In a robot's wrist, a thin shaft passes through the hollow reducer of the next joint. Design the fixed housing that carries its two bearings.

z = 0 is the inner floor of the wrist body, and z runs outward through the reducer.

- The floor is 8 mm thick and bored 23 mm. On the outside it has a recess, 37 mm wide and 3 mm deep, which the reducer's output closes at z = 8.
- The reducer and a pulley turn round the housing on a 21 mm bore, up to z = 73.4.
- The bearings are 6 × 15 × 5 mm. One starts at z = 4 with a 0.2 mm shim behind it; the other ends at z = 74.
- The shaft is 7.5 mm thick between them.
- A belt pulls on the shaft with 200 N at z = 82.

40 a year.

The housing is a slender tube held at one end, so stiffness and coaxial seats matter most. I turn it from C45 bar, with one bearing seat from each end.

Outside it is 20 mm, which leaves 0.5 mm to the turning bore. Inside it is 12 mm, clear of the shaft by 2.25 mm. A flange, 36 mm across and 3 mm thick, fills the recess, and the reducer's output shuts it in without screws. That alone isn't sure to clamp it: flange and recess are both 3 mm, and a flange with only 0.05 mm of play would let the outer bearing stray by about 0.09 mm. So nose and flange are also bonded into the floor with retaining compound, which fills what play is left. The bond cures before the belt goes on, which would pull the housing askew. A 22.96 mm nose centres it in the floor.

The seats are 15.02 mm, so the outer rings slide in with retaining compound and need no press force on such small bearings. The inner seat is 9.2 mm deep and the outer one 5 mm.

The belt loads the outer bearing with about 230 N, 63 mm from the flange. That gives 28 N/mm² beside the flange, where the inner seat thins the wall, and a deflection of about 0.014 mm, far less than the 0.5 mm gap. If the bond under the flange, a ring from 23 to 36 mm, had to bear this moment alone, it would see 230 × 63 / 3,800 = about 4 N/mm², and retaining compound holds 10 or more.

The part in build123d (millimetres):

```python
"""Sleeve. Carries the J6 shaft through the J5 reducer, whose output shuts in its flange; nose and flange are bonded into the wrist body's floor, from which z runs out."""

from types import SimpleNamespace as Sizes
from build123d import *

LEAD_IN = 0.5  # at the mouth of every seat
FIT, WIDE_FIT = 0.04, 0.1  # come off a pilot's diameter, up to 100 and over
BONDED = 0.02
J5_GEAR = Sizes(ratio=50, flange=95, thick=8, pcd=84, n=12, screw=3, spigot=74, deep=25.5, out=19, face=62, out_pcd=46, out_n=8, out_screw=4,
                bore=21, shaft=26, end=34, stub=6, in_pcd=27.5, in_n=4, in_screw=3, dowel=(5, 16), kg=1.4)
J6_BEVEL = Sizes(module=1, pinion=20, wheel=30, width=6, backlash=0.015, shim=0.2)  # a ground pair, shimmed to its mounting distances
SHAFT_BEARING = (6, 15, 5, 8.9)
FORK = Sizes(parting=-86, inner=-80, outer=-122, wall=8, radius=58, ring_end=718, bore=92, box=(682, 878, 58, 158), box_face=55, window=64,
             seat=-95, plugs=((745, 108), (964, 4)), plug_d=21, fixture=((745, 0), (966, 28), (905, 84)), tie=(930, 44, 27), girth=(-68.2, 71.5))
SLEEVE = Sizes(d=20, nose=23, sunk=4, flange=(36, 3), bore=12, start=-68, shoulder=FORK.seat + J5_GEAR.out, end=-142)
DOWN = (Align.CENTER, Align.CENTER, Align.MAX)
PX = (1, 0, 0)
PY = (0, 1, 0)
NZ = (0, 0, -1)


def facing(way, x=0, y=0, z=0):
    """A place whose z axis points that way."""
    return Plane(origin=(x, y, z), x_dir=PY if way[0] else PX, z_dir=way).location


def pilot_radius(bore):
    return (bore - (FIT if bore <= 100 else WIDE_FIT)) / 2


def drill(places, d, depth):
    with Locations(*places):
        Cylinder(d / 2, depth, align=DOWN, mode=Mode.SUBTRACT)


def seat(place, d, depth):
    """A bore with a lead-in."""
    drill([place], d, depth)
    with Locations(place):
        Cone(d / 2, d / 2 + LEAD_IN, LEAD_IN, align=DOWN, mode=Mode.SUBTRACT)


def rounded(*points):
    """An outline through corners (x, y) or (x, y, radius)."""
    face = Face(Wire.make_polygon([p[:2] for p in points]))
    for x, y, radius in (p for p in points if len(p) == 3):
        face = face.fillet_2d(radius, [face.vertices().sort_by_distance((x, y, 0))[0]])
    return face if face.normal_at().Z > 0 else -face


def turned(profile, place=Location()):
    """A solid of revolution from (radius, z) or (radius, z, fillet) corners."""
    return place * Solid.revolve(Plane.XZ * rounded(*profile), 360, Axis.Z)


s, length, shoulder = SLEEVE, SLEEVE.start - SLEEVE.end, SLEEVE.start - SLEEVE.shoulder
nose, (flange, thick) = pilot_radius(s.nose), s.flange
with BuildPart() as sleeve:
    add(turned([(s.bore / 2, 0), (nose - 0.3, 0), (nose, 0.3), (nose, shoulder - thick), (flange / 2, shoulder - thick), (flange / 2, shoulder), (s.d / 2, shoulder), (s.d / 2, length),
                (s.bore / 2, length)]))
    seat(facing(NZ), SHAFT_BEARING[1] + BONDED, s.sunk + SHAFT_BEARING[2] + J6_BEVEL.shim)
    seat(Pos(0, 0, length), SHAFT_BEARING[1] + BONDED, SHAFT_BEARING[2])

result = sleeve.part
```
